- Holds a toy drone's camera case at one side, so that the user can tilt it by hand from level to 90 degrees down.
- Datum: the tilt axis; z outward from a plane 0.4 mm off the case's side, x forward, y up.
- Case bearing: 4.1 mm bore, 8.6 mm outside, from z = -1.7 to 5.0. An O-ring, 4 x 1.5 mm, inside it at z = 3.0 gives the holding friction. A 5 mm washer with a 1.4 mm screw closes the inner end.
- A lug on the case, out to z = 1.6, lies at x = 0 to 2, y = 6.9 to 9.3 when level. It must be stopped at both ends of the tilt.
- Support: a hollow neck with 1 mm walls, centred at x = -22.9, sides at z = -4.5 and -16.2. Holes at y = 2 and 10: 3.5 mm in the near wall, 1.6 mm in the far wall.
- Load: 15 g, six times that in a hard landing.
- One a craft, 200,000 a year.

The case turns on a 4 mm stub. The stub's shoulder at z = 5.05 and its tip at -1.75 leave the bearing 0.1 mm of end play under the washer.

A drum round the stub hides the bearing and holds the stops. It is 25 mm across, with 11.5 mm of radius inside its 1 mm wall, which clears the 9.5 mm that the lug sweeps. Two ribs in it meet the lug, one at level and one at 90 degrees.

From the drum a shallow hollow cheek runs back to the neck. Two 3.2 mm pegs on it pass the neck's near wall and seat on the inside of the far wall, where screws pull them tight. The pegs are 8 mm apart, so a landing moment of 0.9 N x 23 mm puts about 2.6 N on each. A rib on the cheek ends 0.1 to 0.2 mm short of the neck's near side, so that the pegs seat first; it backs up against the neck only when the arm is pushed inward.

It is one ABS moulding, stiff enough that the camera does not nod. The root of the stub is cored from outside to avoid a sink mark. So are the pegs: solid, they would be 3.6 mm thick behind the 1 mm cheek, and would leave sink marks on its outer face. Each core is 1.6 mm across and 6 mm deep, which leaves a wall of 0.9 mm round it and ends 8 mm short of the screw's hole.

The part in FreeCAD (millimetres):

```python
"""Camera arm. The case turns on the stub in its drum, between two ribs that end the tilt."""

from math import radians, tan
import FreeCAD as App
import Part
from FreeCAD import Vector

COVER_WALL = 1
DRAFT = 0.6
SLOPE = tan(radians(DRAFT))
PLAY = 0.1  # each side, between mouldings
LEAD_IN = 0.35
SCREW_L = 5
PILOT_D = 1.05
PILOT_DEPTH = 4.8
BALL_H = 6.6
MOUNT_T = 1.1
MOUNT_Z = -32.2
CRADLE_Z = MOUNT_Z - BALL_H - MOUNT_T
NECK_Y = -9.5
NECK = (11.6, 6.6)
NECK_H = 24
CASE = 33
CASE_X = -6.5
CASE_Y = 13.4
CASE_Z = -62.6
DRUM_D, DRUM_END_D, DRUM_STEP, DRUM_L, DRUM_GAP = 25, 22.4, 5.8, 11, 0.4
DRUM_X = CASE_X + CASE / 2 + DRUM_GAP
CHEEK_T, CHEEK_BORDER, ARM_PEG_D, ARM_PEGS = 3.6, 3.2, 3.2, [(NECK_Y - CASE_Y, up) for up in (2, 10)]
PIVOT_D = 4
PIVOT_IN = 1.3
PIVOT_OUT = 5.4
PIVOT_ROOT_D = 5.6
PIVOT_TIP = -DRUM_GAP - PIVOT_IN - PLAY / 2
TILT_LUG, TILT_LUG_T, STOP_T = (6.9, 9.3), 2, 1.3  # runs between two ribs in the drum


def post(d, tip, root, draft=DRAFT, place=(0, 0)):
    """A round boss or core pin: d across at the height tip, wider by its draft toward root."""
    h = abs(root - tip)
    base, axis = Vector(*place, tip), Vector(0, 0, root - tip)
    if draft:
        return Part.makeCone(d / 2, d / 2 + h * tan(radians(draft)), h, base, axis)
    return Part.makeCylinder(d / 2, h, base, axis)


def drafted(outline, tip, root):
    """A prism on outline(grow), which grows by its draft from the height tip toward root."""
    grow = abs(root - tip) * SLOPE
    return Part.makeLoft([outline(g).translated(Vector(0, 0, z)) for z, g in ((tip, 0), (root, grow))], True, True)


def polygon(points):
    return Part.makePolygon([Vector(*p) for p in points + points[:1]])


def rib(xs, ys, tip, root):
    """A rectangular rib, pad or pocket between xs and ys at the height tip."""
    def outline(grow):
        x0, x1 = xs[0] - grow, xs[1] + grow
        y0, y1 = ys[0] - grow, ys[1] + grow
        return polygon([(x0, y0, 0), (x1, y0, 0), (x1, y1, 0), (x0, y1, 0)])
    return drafted(outline, tip, root)


def about(width, middle=0):
    return middle - width / 2, middle + width / 2


def neck_side(up, depth=0):
    """Distance of the neck's side, or of its room depth inside, from the craft's middle plane, at the height up above the axis of the tilt. That plane is at z = -DRUM_X on the arm."""
    return NECK[0] / 2 - depth + (CASE_Z + up - CRADLE_Z + NECK_H - depth) * SLOPE


def arm_body(depth):
    """The drum and the cheek behind it, or the room that lies depth inside them. z runs outward along the axis of the tilt, x forward."""
    (back, low), (_, high) = ARM_PEGS
    edge, rim = CHEEK_BORDER - depth, -depth
    r, end_r, end = DRUM_D / 2 - depth, DRUM_END_D / 2 - depth, DRUM_L - depth

    def cheek(grow):
        plan = polygon([(back, low, 0), (-CHEEK_BORDER, low, 0), (-CHEEK_BORDER, high - 4.5, 0), (back, high, 0)])
        return Part.Face(plan).makeOffset2D(edge + grow).Wires[0]

    profile = polygon([(0, 0, rim), (r, 0, rim), (r - 0.15, 0, DRUM_STEP), (r - 0.55, 0, DRUM_STEP + 0.3),
                       (end_r, 0, end - 0.6), (end_r - 0.6, 0, end), (0, 0, end)])
    drum = Part.Face(profile).revolve(Vector(0, 0, 0), Vector(0, 0, 1), 360)
    return drum.fuse(drafted(cheek, CHEEK_T - depth, rim)).removeSplitter()


def peg_end(up):
    """z on the arm at which a peg meets the far wall of the neck."""
    return -DRUM_X - neck_side(up, COVER_WALL)


tip, shoulder, roof = PIVOT_TIP, PIVOT_OUT - DRUM_GAP + PLAY / 2, DRUM_L - COVER_WALL / 2
(back, low), (_, high) = ARM_PEGS
stops = [
    rib((-STOP_T, -0.02), (TILT_LUG[0], DRUM_D), 0.2, roof),
    rib((TILT_LUG[0] + 1, DRUM_D), (-TILT_LUG_T - STOP_T, -TILT_LUG_T - 0.02), 0.2, roof),
]
room = arm_body(COVER_WALL)
for stop in stops:
    room = room.cut(stop)
arm = arm_body(0).cut(room)

bosses = [
    post(PIVOT_ROOT_D, shoulder, roof),
    post(PIVOT_D, tip + 0.2, shoulder, draft=0),
    post(PIVOT_D - 0.4, tip, tip + 0.2, draft=45),
    rib(about(COVER_WALL, back), (low, high), neck_side(high) + PLAY - DRUM_X, CHEEK_T - COVER_WALL / 2),
]
cores = [
    post(PIVOT_ROOT_D - 2.4, shoulder + 1.4, DRUM_L),
    post(PILOT_D - 0.05, tip + SCREW_L + 0.4, tip, 0.5),
]
for place in ARM_PEGS:
    end = peg_end(place[1])
    bosses.append(post(ARM_PEG_D - 0.5, end, end + LEAD_IN, 35, place))
    bosses.append(post(ARM_PEG_D, end + LEAD_IN, CHEEK_T - COVER_WALL / 2, place=place))
    cores.append(post(PILOT_D - 0.05, end + PILOT_DEPTH, end, 0.5, place))
    cores.append(post(ARM_PEG_D / 2, CHEEK_T - 6, CHEEK_T, place=place))  # cored from outside, against a sink mark on the cheek

for boss in bosses:
    arm = arm.fuse(boss)
arm = arm.removeSplitter()
for core in cores:
    arm = arm.cut(core)

result = arm.removeSplitter()
Part.show(result)
```
